A plastic column cover has to be held off the metal frame of a service robot at two places: low in front and high at the back. One part should serve both.

Datum: the midpoint between two M4 threads in the frame's face, 102 mm apart on a level line.

- The cover's two fixing points are 56 mm apart, 33 mm out from the frame's face and 22 mm below the datum line (above it at the back).
- In front, a 3.5 mm tapping screw goes from inside into the cover. At the back, an M3 screw comes from outside and needs a thread.
- In front, a 3 mm sensor lead runs vertically through the middle, 17 mm out from the frame's face.
- Load: a push of 90 N on the cover, shared by both points.
- Indoors; 600 needed yearly.

The two planes are parallel and 33 mm apart, so a sheet bent to a step does the job. I take 2 mm DC01, laser-cut and zinc plated. No tool is needed.

The base is 122 mm wide with two 4.5 mm holes. From its edge a 76 mm wide web rises to the outer flange. A 32 mm wide notch, starting 14 mm from the frame's face, leaves two arms and lets the lead through.

The flange holes are 4.2 mm. That size passes the 3.5 mm tapping screw in front and also takes an M3 clinch nut at the back, so one blank fits both places.

The base beside the arms is the weak section, 17 × 2 mm. With 45 N a side it bends with 45 × 13 = 585 N mm, or 52 MPa, and twists about its own middle, which lies 1.5 mm beyond the screws' line, with 45 × 23.5 = 1058 N mm, or 50 MPa. Together that is about 101 MPa, below the 140 MPa at which soft DC01 may yield.

The model, in OpenSCAD:

```openscad
// Shell bracket, as it stands in front: the origin is the datum, x runs along its line, y up and z out from the frame's face.

$fn = 96;

CLEAR = 4.5;  // clearance holes
CLINCH_HOLE = 4.2;
SHEET = 2;  // all bent sheet
POST_X = 51;
BRACKET_X = 28;
BRACKET_REACH = 33;
BRACKET_DROP = 22;

t = SHEET;
half = BRACKET_X + 10;
eps = 0.1;

// Points along an arc from angle a0 to a1.
function arc(c, r, a0, a1, n = $fn / 4) =
    [for (i = [0 : n]) let (a = a0 + (a1 - a0) * i / n) c + r * [cos(a), sin(a)]];

module rect(u0, u1, v0, v1, r) {
    offset(r = r)
        translate([u0 + r, v0 + r])
            square([u1 - u0 - 2 * r, v1 - v0 - 2 * r]);
}

// The strip's section (y, z), with bends of one thickness inside.
module step_profile() {
    low = [-10 + 1.5 * t, 2 * t];
    high = [-10 - 1.5 * t, BRACKET_REACH - 2 * t];
    end = -BRACKET_DROP - 9;
    polygon(concat(
        [[0, 0]],
        arc(low, 2 * t, 270, 180),
        arc(high, t, 0, 90),
        [[end, BRACKET_REACH - t], [end, BRACKET_REACH]],
        arc(high, 2 * t, 90, 0),
        arc(low, t, 180, 270),
        [[0, t]]
    ));
}

module step() {
    difference() {
        rotate([90, 0, 90])
            linear_extrude(2 * half, center = true)
                step_profile();
        // notch
        rotate([90, 0, 0])
            translate([0, 0, 5])
                linear_extrude(35)
                    rect(-16, 16, 14, 50, 3);
    }
}

module shell_bracket() {
    difference() {
        union() {
            step();
            linear_extrude(t)
                rect(-POST_X - 10, POST_X + 10, -10 + 1.5 * t, 10, 2);
        }
        for (s = [-1, 1]) {
            translate([s * POST_X, 0, -eps])
                cylinder(d = CLEAR, h = t + 2 * eps);
            translate([s * BRACKET_X, -BRACKET_DROP, BRACKET_REACH - t - eps])
                cylinder(d = CLINCH_HOLE, h = t + 2 * eps);
        }
    }
}

shell_bracket();
```
